A robot's upright base motor stands beside a cast wall, inside a sheet-steel cover that is open at the top. This part closes the top.

- The cover is 2 mm DC01 sheet, with a level upper rim. Measured from its left outer face and from the cast wall, its outside runs from 0 to 310 mm across. It stands 288 mm out from the wall as far as 198 mm across, and 248 mm out beyond that.
- Its convex corners have a 5 mm outside radius.
- The cover's two feet, 2 mm thick, must bear on the cast wall undisturbed.
- The motor's highest point is 53 mm below the rim.
- It keeps off coolant drips, spatter and dropped hand tools, and carries no other load.
- It comes away together with the cover when the motor is changed.
- 3,000 a year.

Nothing here needs stiffening ribs or a deep shape: the motor is 53 mm below, and the rim holds the plate on three sides. A flat blank is enough. I take the cover's own material, 2 mm DC01, so that the two can be TIG welded and then powder coated as one piece. The laser cuts the outline, and there are no bends or holes.

The lid lies on top of the rim, flush with the cover's outside. That leaves a flush outside corner along the three walled sides for the seam. A lid set inside the walls would need tabs to hold its height. The step follows the cover at 198 mm across, and the 5 mm corner radii match its convex bends.

The back edge stops 2 mm short of the cast wall, level with the front of the feet, so only the feet touch the casting. A little mist can pass through that slit, and so can coolant that runs off the plate's back edge. It falls along the cast wall, 67 mm behind the motor; the motor is sealed against it. The blank weighs 84,200 mm² x 2 mm x 7.85 g/cm³ = 1.3 kg.

The part in build123d (millimetres):

```python
"""Motor cover lid, seen from above with the cast wall at the bottom.

x = 0 lies 50 mm to the right of the cover's left outer face, y = 0 is the cast wall, and z = 0 is the cover's rim.
"""

import math
from build123d import *

SHEET, THIN_SHEET, PLATE, BEND = 3, 2, 6, 3  # thicknesses of brackets, covers and stays; least inside radius
SLEEVE = 40
STRAP_HOLES = 88
LINER = (36, 44, 46)
STAY_TOP = -36
STAY_TIE = 178
TIE_RISE = 17
POST_REACH = 52


def closed(runs):
    """A face inside runs of one point (a corner) or three (an arc), joined by straight lines."""
    runs, edges = [[Vector(*p) for p in run] for run in runs], []
    for run, following in zip(runs, runs[1:] + runs[:1]):
        if len(run) == 3:
            edges.append(Edge.make_three_point_arc(*run))
        if (run[-1] - following[0]).length > 1e-6:
            edges.append(Edge.make_line(run[-1], following[0]))
    face = Face(Wire(edges))
    return face if face.normal_at().Z > 0 else closed([[tuple(p) for p in run[::-1]] for run in runs[::-1]])


def outline(points):
    """A polygon of (u, v) corners; a third number rounds that corner."""
    runs = []
    for before, (u, v, *radius), after in zip(points[-1:] + points[:-1], points, points[1:] + points[:1]):
        corner = Vector(u, v)
        if not radius:
            runs.append([corner])
            continue
        a, b = (Vector(*before[:2]) - corner).normalized(), (Vector(*after[:2]) - corner).normalized()
        half = math.acos(a.dot(b)) / 2
        leg, rise = radius[0] / math.tan(half), radius[0] / math.sin(half) - radius[0]
        runs.append([corner + a * leg, corner + (a + b).normalized() * rise, corner + b * leg])
    return closed(runs)


def plane(axis, level):
    return {"x": Plane.YZ.offset(level), "y": Plane.XZ.offset(-level), "z": Plane.XY.offset(level)}[axis]


def slab(axis, sketch, start, end, mode=Mode.ADD, draft=0):
    """Extrudes a sketch, drawn in the two other coordinates, along an axis."""
    extrude(plane(axis, start) * sketch, amount=abs(end - start), dir=tuple(math.copysign(k == axis, end - start) for k in "xyz"), taper=draft, mode=mode)


def hat(inside, high):
    foot = STRAP_HOLES / 2 + 9
    return [(-foot, 0), (-inside / 2, 0), (-inside / 2, high), (inside / 2, high), (inside / 2, 0), (foot, 0)]


FOLDS = {  # the axis of the bends, and the path of the sheet across it
    "Strap": ("y", hat(LINER[1], LINER[1])),
    "Panel stay": ("x", [(STAY_TOP, -STAY_TIE - 20), (STAY_TOP, 0), (STAY_TOP - 32, 0)]),
    "Elbow guard": ("y", hat(SLEEVE, SLEEVE)),
    "Motor guard": ("z", [(-7, 0), (48, 0), (48, -70)]),
    "Turret bracket": ("z", [(90, 0), (-25, 0), (-25, 18)]),
    "Tie plate": ("y", [(-10, 0), (17, 0), (17, TIE_RISE), (56, TIE_RISE)]),
    "Tie post": ("y", [(-12, 0), (POST_REACH, 0), (POST_REACH, 36)]),
    "Rear bracket": ("x", [(0, -54), (0, PLATE), (-38, PLATE)]),
    "Elbow bracket": ("x", [(-128, 0), (-SHEET, 0), (-SHEET, -50)]),
    "Motor cover": ("z", [(-80, 0), (-48, 0), (-48, 286), (146, 286), (146, 246), (258, 246), (258, 0), (290, 0)]),
}

edge = [(x + math.copysign(THIN_SHEET, x), y + THIN_SHEET, BEND + THIN_SHEET) for x, y in FOLDS["Motor cover"][1][1:-1]]
with BuildPart() as lid:
    slab("z", outline(edge), 0, THIN_SHEET)

result = lid.part
```
